We need the underside of a folding drone arm, from its pivot to 33.5 mm along, where a separate cover takes over. Heights run down from the joint with the upper half, distances from the pivot axis. The upper half has a root of 8.5 mm radius, a beam 15 mm wide with inner faces at ±6.4 mm, a 9.2 mm pivot sleeve ending 2.5 mm down, and bosses with 1.0 mm pilot holes at 13 and 28 mm, ending 1.7 mm down. The journal is 7.1 mm thick here, and a bearing ring on the body lies 4.2 mm down. A bundle of four wires, about 2.5 mm high, leaves the root on the side away from the arm. The same piece must suit left and right, front and rear: 200,000 a year.

The piece closes the arm, guides it on the journal and has to slide over the body's ring. I mould it in ABS as a shallow tray with 1.1 mm walls. It is symmetrical about the arm's centre line, so one mould serves all four corners.

The underside lies 4.1 mm down, which leaves 0.1 mm over the bearing ring. The bore has about 0.2 mm of play on the journal and a lead-in for assembly, and a short sleeve round it meets the upper half's sleeve.

The screw head nearer the pivot would scrape the body as the arm swings, so both heads sit in 3 mm wells, 1.4 mm deep. Two lips at 28 mm stand 1.2 mm above the joint, 0.1 mm inside the upper half's walls, and line up the halves before the screws go in. An opening in the root, 56° wide and 2.9 mm high, lets the wires out. It is open at the top, so the mould needs no slide.

CAD program (build123d, mm):

```python
"""Arm lower. The pivot axis is x = y = 0 and the arm runs along +x. z points up, with the joint to the upper half at z = 23.4."""

import math
from functools import cache
from build123d import *

WALL = 1.0
THICK_WALL = 1.1
DRAFT = 1.0  # degrees
SLOPE = math.tan(math.radians(DRAFT))
SEAM = 23.4  # where the halves of the arm meet
PLAY = 0.2  # between mouldings that slide
LEAD_IN = 0.4  # chamfer on journals, pegs and bores
SMALL = dict(d=1.4, length=5, pilot=1.0, clear=1.6, well=3.0, boss=3.2)  # thread-forming screw that joins the arm's halves
JOURNAL = 7.0
ARM, BEAM_HALF, ROOT_R, POD_R, FLARE_X = 62.5, 7.5, 8.5, 12.8, 47
ARM_FOOT = 19.3
COVER_X = 33.5
ARM_SCREWS = (13, 28)
ARM_SEAT = 20.7
PIVOT_SLEEVE, SLEEVE_FOOT = JOURNAL + 2 * PLAY + 2 * WALL - 0.2, 20.9


def polar(r, angle, about=(0, 0)):
    return about[0] + r * math.cos(math.radians(angle)), about[1] + r * math.sin(math.radians(angle))


def about_x(corners):
    """A whole outline from its -y half."""
    return [*corners, *((c[0], -c[1], *c[2:]) for c in reversed(corners) if c[1])]


def oblong(x, y, wide, long, r=0):
    return [(x + i * (wide / 2 - r), y + j * (long / 2 - r), *([r] if r else [])) for i, j in ((-1, -1), (1, -1), (1, 1), (-1, 1))]


def tangent_heading(a, b):
    """Where the tangent from one circle (x, y, r) to the next faces."""
    return math.degrees(math.atan2(b[1] - a[1], b[0] - a[0]) - math.acos((a[2] - b[2]) / math.dist(a[:2], b[:2])))


def outline(corners, inset=0):
    """A face inside anticlockwise corners: sharp ones (x, y), or circles (x, y, r) joined by tangents, r < 0 for a hollow."""
    count = len(corners)
    if len(corners[0]) == 2:
        ways = [(Vector(corners[(k + 1) % count]) - Vector(corners[k])).normalized() for k in range(count)]
        normals = [Vector(-w.Y, w.X) for w in ways]
        return Face(Wire.make_polygon([Vector(c) + (normals[k - 1] + normals[k]) * (inset / (1 + normals[k - 1].dot(normals[k]))) for k, c in enumerate(corners)]))
    circles = [((x, y), r - inset) for x, y, r in corners]
    if count == 1:
        return Face(Wire.make_circle(circles[0][1], Plane(circles[0][0])))
    pairs = list(zip(circles, circles[1:] + circles[:1]))
    normals = [tangent_heading((*a, ra), (*b, rb)) for (a, ra), (b, rb) in pairs]
    edges = []
    for k, ((a, ra), (b, rb)) in enumerate(pairs):
        turn = (normals[k] - normals[k - 1]) % 360 - (360 if ra < 0 else 0)
        edges.append(Edge.make_three_point_arc(*(polar(ra, normals[k - 1] + turn * t, a) for t in (0, 0.5, 1))))
        edges.append(Edge.make_line(polar(ra, normals[k], a), polar(rb, normals[k], b)))
    return Face(Wire(edges))


def layers(corners, *levels):
    """The outline at each (height, inset)."""
    return [outline(corners, inset).moved(Location((0, 0, z))) for z, inset in levels]


def drafted(corners, root, tip, inset=0, draft=DRAFT, mode=Mode.ADD):
    """A wall, rib or pocket that narrows from its root to its tip."""
    loft(layers(corners, (root, inset), (tip, inset + abs(tip - root) * math.tan(math.radians(draft)))), ruled=True, mode=mode)


def posts(spots, d, root, tip, draft=DRAFT, mode=Mode.ADD):
    """Round posts, d across at their tips."""
    high, wide = abs(tip - root), d / 2 + abs(tip - root) * math.tan(math.radians(draft))
    with Locations(*((x, y, (root + tip) / 2) for x, y in spots)):
        if draft:
            Cone(*((wide, d / 2) if tip > root else (d / 2, wide)), high, mode=mode)
        else:
            Cylinder(d / 2, high, mode=mode)


def holes(spots, d, mouth, end, draft=0):
    """Cored holes, d across at their ends."""
    posts(spots, d, mouth, end, draft, Mode.SUBTRACT)


def countersinks(spots, d, mouth, way, lead=LEAD_IN):
    """Lead-ins of holes that run up (way 1) or down (-1) from their mouths."""
    holes(spots, d - 0.2, mouth, mouth + way * (lead + 0.1), 45)


def across(points, plane=Plane.YZ, half=150, mode=Mode.SUBTRACT):
    """A side profile, taken right across the piece."""
    extrude(plane * outline(points), half, both=True, mode=mode)


def lean(z, inset, way=1):
    """A level of a wall that has its draft from the seam: way 1 above it, -1 below."""
    return z, inset + way * (z - SEAM) * SLOPE


ARM_PLAN = about_x([(0, 0, ROOT_R), (5.3, -BEAM_HALF - 3, -3), (FLARE_X - 2, -BEAM_HALF - 12, -12), (ARM, 0, POD_R)])


def underside(inset, foot, edge):
    loft(layers(ARM_PLAN, lean(SEAM + inset, inset, -1), lean(foot + edge + 0.4 * inset, inset, -1), (foot + inset, edge + 0.1 + 0.5 * inset)), ruled=True)


@cache
def arm_lower_form(inset):
    with BuildPart() as part:
        underside(inset, ARM_FOOT, 0.6)
    return part.part


def beyond(x, way):
    """The side profile on one side of a cut across the arm, with draft."""
    return [(x, SEAM + 3), (x - way * 0.2, 15), (x + way * 100, 15), (x + way * 100, SEAM + 3)]


def screw_wells(spots, foot, seat, top):
    """Bosses that sink a small screw's head into the underside."""
    posts(spots, SMALL["well"] + 2 * WALL, foot + WALL / 2, top, 0)
    holes(spots, SMALL["well"], foot - 1, seat)
    holes(spots, SMALL["clear"], seat - 0.5, top + 1)


WIRE_SILL, GATE_HALF = ARM_FOOT + THICK_WALL + 0.1, 28
WIRE_GATE = [polar(r, 180 + s * GATE_HALF) for r, s in ((6, 1), (6, -1), (10, -1), (11, 0), (10, 1))]  # the leads leave the root here


@cache
def make_arm_lower():
    with BuildPart() as part:
        add(arm_lower_form(0))
        add(arm_lower_form(THICK_WALL), mode=Mode.SUBTRACT)
        across(beyond(COVER_X, 1), Plane.XZ)
        drafted(WIRE_GATE, SEAM + 1, WIRE_SILL, mode=Mode.SUBTRACT)
        posts([(0, 0)], PIVOT_SLEEVE, ARM_FOOT + WALL / 2, SLEEVE_FOOT)
        holes([(0, 0)], JOURNAL + PLAY, ARM_FOOT - 1, SEAM + 1, 0.6)
        countersinks([(0, 0)], JOURNAL + PLAY + 0.1, ARM_FOOT, 1)
        screw_wells([(x, 0) for x in ARM_SCREWS], ARM_FOOT, ARM_SEAT, ARM_SEAT + WALL)
        for s in (1, -1):  # lips that locate the upper half
            drafted(oblong(ARM_SCREWS[1], s * (BEAM_HALF - THICK_WALL - 0.43), 6, 1.5), ARM_FOOT + WALL / 2 + 0.2, SEAM)
            drafted(oblong(ARM_SCREWS[1], s * (BEAM_HALF - THICK_WALL - 0.6), 5.6, 1), SEAM, SEAM + 1.2)
    return part.part


result = make_arm_lower()
```
